Needed 500,000 times a year, this cover closes the underside of a micro servo that drops through a 23.5 × 12.5 mm tray opening and works unsealed, sheltered from water. Measured up from the base and out from its centre, it meets a 23.0 × 12.2 mm case at 5.6 mm, whose lips, 0.45 mm thick and 0.6 deep, run inside the wall for 16 mm on the sides and 5 mm on the ends; four 1 × 20 mm screws at x ±10.2, y ±4.8 have 1.9 mm heads that bear at 0.9 mm and may not stand proud. A 20.4 × 9.8 mm circuit board, its corners cut off by 2 mm to pass the screw pillars, lies at 2.3 mm with the motor on it, which must not sink by more than 0.2 mm, and solder tags poke through at x 6.2 and −0.6; three 1.1 mm wires leave side by side at 3.65 mm through the −x end, under a tongue that reaches down to 4.08 mm.

The cover has to clamp, support the board and hold the wires within 5.6 mm of height. It is a PA6 moulding with a 0.9 mm floor and walls.

The corners are cut open up to 0.9 mm, so the 0.83 mm high screw heads lie just inside the base. A 0.9 mm roof over each cut carries the clamping force, and pillars take it up to the seam.

Three ribs end 0.15 mm under the board. They stop the motor from sinking, and they stand clear of the solder tags at x 6.2 and −0.6.

The wire slot is 3.4 mm wide and open at the top, so the wires are laid in rather than threaded. Its floor is 0.85 mm below the tongue, which squeezes the 1.1 mm insulation. Rebates for the lips have 0.05 mm of room, so the rim and pillars seat first.

The model, in CadQuery:

```python
"""Bottom cover."""

import math
import cadquery as cq

CASE_L = 23.0
CASE_W = 12.2
CORNER_R = 0.8
EDGE_R = 0.4
WALL = 0.9  # the case is black nylon, since its screw corners are too thin for ABS to fill
FLOOR = 0.9
DRAFT = 0.5
LOW_SEAM = 5.6
HIGH_SEAM = 16.0
SEAM_BREAK = 0.15  # the broken edge that marks each seam
INSIDE_R = 0.25
DECK_UNDER = HIGH_SEAM - WALL
LIP_T, LIP_H, LIP_L = 0.45, 0.6, (16.0, 5.0)  # lips of the lower seam, on the sides and on the ends
RIB_T = 0.9
FIT = 0.05  # play a side between moulded parts that locate each other
SCREW_X, SCREW_Y = 10.2, 4.8
SCREW_SEAT = 0.9  # the heads lie just inside the base
SCREW_CLEAR = 1.15
PILLAR_R = 1.2
NOTCH_R = 1.1
CORNERS = [(sx * SCREW_X, sy * SCREW_Y) for sx in (-1, 1) for sy in (-1, 1)]
MOTOR_L = 12.0
BOARD_T = 0.8
BOARD_TOP = DECK_UNDER - MOTOR_L
BOARD_Z = BOARD_TOP - BOARD_T
BOARD_RIBS, BOARD_PLAY = (-7.0, 4.5, 7.9), 0.15  # the ribs stop the board, and the motor on it, once they have sunk by the play
CORE_D = 1.1
LEAD_Z = BOARD_TOP + CORE_D / 2
SLOT_W, SLOT_H = 3 * CORE_D + 2 * FIT, CORE_D - 0.25  # the slot pinches the insulation


def case_outline(z, inset=0.0):
    """The outside of the case at the height z."""
    return (
        cq.Sketch()
        .rect(CASE_L - 2 * inset, CASE_W - 2 * inset)
        .vertices()
        .fillet(CORNER_R - inset)
        .reset()
        .moved(cq.Location((0, 0, z)))
    )


def room_outline(length, z, inset=0.0):
    """The inside of a case part of that length at the height z, between the four screw pillars."""
    r = PILLAR_R + inset
    x, y = length / 2 - WALL - inset, CASE_W / 2 - WALL - inset
    # where the pillars meet the sides and the ends, and the middle of their arcs
    side_x = SCREW_X - math.sqrt(r**2 - (y - SCREW_Y) ** 2)
    end_y = SCREW_Y - math.sqrt(r**2 - (x - SCREW_X) ** 2)
    mx, my = SCREW_X - r * math.sqrt(0.5), SCREW_Y - r * math.sqrt(0.5)
    return (
        cq.Workplane("XY", origin=(0, 0, z))
        .moveTo(-side_x, -y)
        .lineTo(side_x, -y)
        .threePointArc((mx, -my), (x, -end_y))
        .lineTo(x, end_y)
        .threePointArc((mx, my), (side_x, y))
        .lineTo(-side_x, y)
        .threePointArc((-mx, my), (-x, end_y))
        .lineTo(-x, -end_y)
        .threePointArc((-mx, -my), (-side_x, -y))
        .close()
        .val()
    )


def room(length, seam, end):
    """That outline sunk from the seam to the height end, with draft and a rounded floor."""
    inset = abs(end - seam) * math.tan(math.radians(DRAFT))
    hollow = cq.Solid.makeLoft([room_outline(length, seam), room_outline(length, end, inset)])
    return (
        cq.Workplane(obj=hollow)
        .faces(">Z" if end > seam else "<Z")
        .edges()
        .fillet(INSIDE_R)
    )


break_z = LOW_SEAM - SEAM_BREAK
cover = (
    cq.Workplane("XY")
    .placeSketch(case_outline(0, break_z * math.tan(math.radians(DRAFT))), case_outline(break_z))
    .loft()
    .faces("<Z")
    .edges()
    .fillet(EDGE_R)
)
seam_edge = (
    cq.Workplane("XY")
    .placeSketch(case_outline(break_z), case_outline(LOW_SEAM, SEAM_BREAK))
    .loft()
)
cover = cover.union(seam_edge).cut(room(CASE_L, LOW_SEAM, FLOOR))

# rebates for the middle case's lips
lip_x = (CASE_L - 2 * WALL + LIP_T - FIT) / 2
lip_y = (CASE_W - 2 * WALL + LIP_T - FIT) / 2
rebates = (
    cq.Workplane("XY", origin=(0, 0, LOW_SEAM))
    .pushPoints([(0, -lip_y), (0, lip_y)])
    .rect(LIP_L[0] + 2 * FIT, LIP_T + 3 * FIT)
    .pushPoints([(-lip_x, 0), (lip_x, 0)])
    .rect(LIP_T + 3 * FIT, LIP_L[1] + 2 * FIT)
    .extrude(-(LIP_H + FIT))
)
cover = cover.cut(rebates)

# ribs under the board, and roofs over the screw heads
ribs = (
    cq.Workplane("XY", origin=(0, 0, FLOOR))
    .pushPoints([(x, 0) for x in BOARD_RIBS])
    .rect(RIB_T, CASE_W - WALL)
    .extrude(BOARD_Z - BOARD_PLAY - FLOOR)
)
roofs = (
    cq.Workplane("XY", origin=(0, 0, FLOOR))
    .pushPoints(CORNERS)
    .circle(NOTCH_R + WALL)
    .extrude(SCREW_SEAT + WALL - FLOOR)
    .intersect(cq.Workplane("XY").box(CASE_L - WALL, CASE_W - WALL, 2 * LOW_SEAM))
)
cover = cover.union(ribs).union(roofs)

# open corners for the screw heads
notches = (
    cq.Workplane("XY")
    .pushPoints([(x + math.copysign(NOTCH_R, x), y + math.copysign(NOTCH_R, y)) for x, y in CORNERS])
    .rect(4 * NOTCH_R, 4 * NOTCH_R)
    .extrude(SCREW_SEAT)
    .edges("|Z")
    .fillet(NOTCH_R)
)
screw_holes = cq.Workplane("XY").pushPoints(CORNERS).circle(SCREW_CLEAR / 2).extrude(LOW_SEAM)
cover = cover.cut(notches).cut(screw_holes)

# slot for the lead
slot = cq.Workplane("XY", origin=(-(CASE_L - WALL) / 2, 0, LEAD_Z - SLOT_H / 2)).box(
    2 * WALL, SLOT_W, LOW_SEAM, centered=(True, True, False)
)
result = cover.cut(slot)
```
